- Holds one corner of a stack of thin spring discs and clamps it to a coupling flange.
- Datum: the flange face, z = 0. The discs, with 7.8 mm holes, must lie from z = 2.35 to 4.15.
- A ring with a 7.70 mm H7 bore follows, from z = 4.15 to 6.5. Its last 1.2 mm opens at 10° a side. Ring and sleeve must stay together for good, so that the stack can be handled as one piece.
- A washer lies across the ring at z = 6.5 and must press on the ring alone.
- A ground 6.1 h6 screw shank passes through everything with next to no play; the screw pulls with 17 kN, and the discs push sideways with up to 5.0 kN.
- The discs bend up to 1° where they leave the clamp, once a turn.
- Damp indoor air; the clamped faces stay dry.
- 24,000 a year.

This is a thin tube with a collar. The bore is 6.1 mm and the outside 7.72, a 0.02 mm press fit in the ring that still slips through the discs. The wall is 0.81 mm, thin enough to flare into the ring's taper after stacking. The end stops at 6.3 mm, 0.2 below the ring's face, so the washer can't touch it.

The collar is 2.35 mm high and ground to that height, as it places the discs. Its face is flat to 10.5 mm, then crowned at R2 out to 12 mm, so the bending discs meet no edge. A groove behind this lip goes down to 10.5 mm and keeps the clamping force inside the flat. There the discs bear only from their 7.8 mm holes out to 10.5 mm, on 38.8 mm², and 17 kN gives about 438 MPa, so I turn it from heat-treated 42CrMo4 bar.

A small undercut at the tube's foot lets the first disc lie flat. The steel stays bare and dry, so rust in damp air is to be tested.

The part in OpenSCAD (millimetres):

```openscad
// Sleeve. Collar on z = 0; the far end is flared into the ring once the discs are on.

$fn = 96;

FIT_D = 6.1;  // H7, for the screws' shanks; a 5 mm hexagon bit passes through
GAP = 6.5;
DISCS = 6;
DISC_T = 0.3;  // strip sold hard-rolled to 1500 MPa; thinner discs would buckle at the rated torque
STACK = DISCS * DISC_T;
COLLAR_H = (GAP - STACK) / 2;
SEAT_D = 11;  // collar and ring, on the side away from the discs
LIP_D = 12;
LIP_T = 0.65;
CLAMP_D = 10.5;  // the lip is flat this far, then crowned, so that no edge bears on the discs
LIP_R = 2;
LIP_ANGLE = asin((LIP_D - CLAMP_D) / 2 / LIP_R);
RELIEF_R = 0.5;  // relief groove behind the lip, down to the clamping diameter
RING_BORE = 7.7;  // H7
SLEEVE_D = RING_BORE + 0.02;  // press fit in the ring
SLEEVE_L = GAP - 0.2;  // ends below the ring's face
UNDERCUT_R = 0.1;  // at the foot of the sleeve, so that the first disc lies flat
LEAD_L = 0.2;  // lead-in on the sleeve and in the ring
LEAD_ANGLE = 25;
LEAD = LEAD_L * tan(LEAD_ANGLE);
TAPER_L = 1.2;  // in the ring, takes the sleeve's flared end
TAPER_ANGLE = 10;

knee = GAP - TAPER_L;
slope = tan(TAPER_ANGLE);
spread = (SLEEVE_L - knee) * slope;

eps = 0.01;
crown_steps = 16;

// Half section of a collar or ring: seat on z = 0, relief groove, crowned lip toward the discs.
module collar_section() {
    relief = COLLAR_H - LIP_T - RELIEF_R;
    crown = [for (i = [0:crown_steps])
        let (a = LIP_ANGLE * i / crown_steps)
        [CLAMP_D / 2 + LIP_R * sin(a), COLLAR_H - LIP_R * (1 - cos(a))]];
    difference() {
        polygon(concat(crown, [
            [LIP_D / 2, relief], [SEAT_D / 2, relief], [SEAT_D / 2, 0], [0, 0], [0, COLLAR_H]
        ]));
        hull()
            for (x = [RELIEF_R, 3 * RELIEF_R])
                translate([CLAMP_D / 2 + x, relief])
                    circle(RELIEF_R);
    }
}

module sleeve_section() {
    difference() {
        union() {
            collar_section();
            polygon([
                [0, 0], [SLEEVE_D / 2, 0], [SLEEVE_D / 2, knee],
                [SLEEVE_D / 2 + spread - LEAD_L * slope, SLEEVE_L - LEAD_L],
                [SLEEVE_D / 2 + spread - LEAD, SLEEVE_L], [0, SLEEVE_L]
            ]);
        }
        // bore, flared at the far end
        polygon([
            [-eps, -eps], [FIT_D / 2, -eps], [FIT_D / 2, knee],
            [FIT_D / 2 + spread, SLEEVE_L], [FIT_D / 2 + spread, SLEEVE_L + eps],
            [-eps, SLEEVE_L + eps]
        ]);
        translate([SLEEVE_D / 2, COLLAR_H + UNDERCUT_R])
            circle(UNDERCUT_R);
    }
}

rotate_extrude()
    sleeve_section();
```
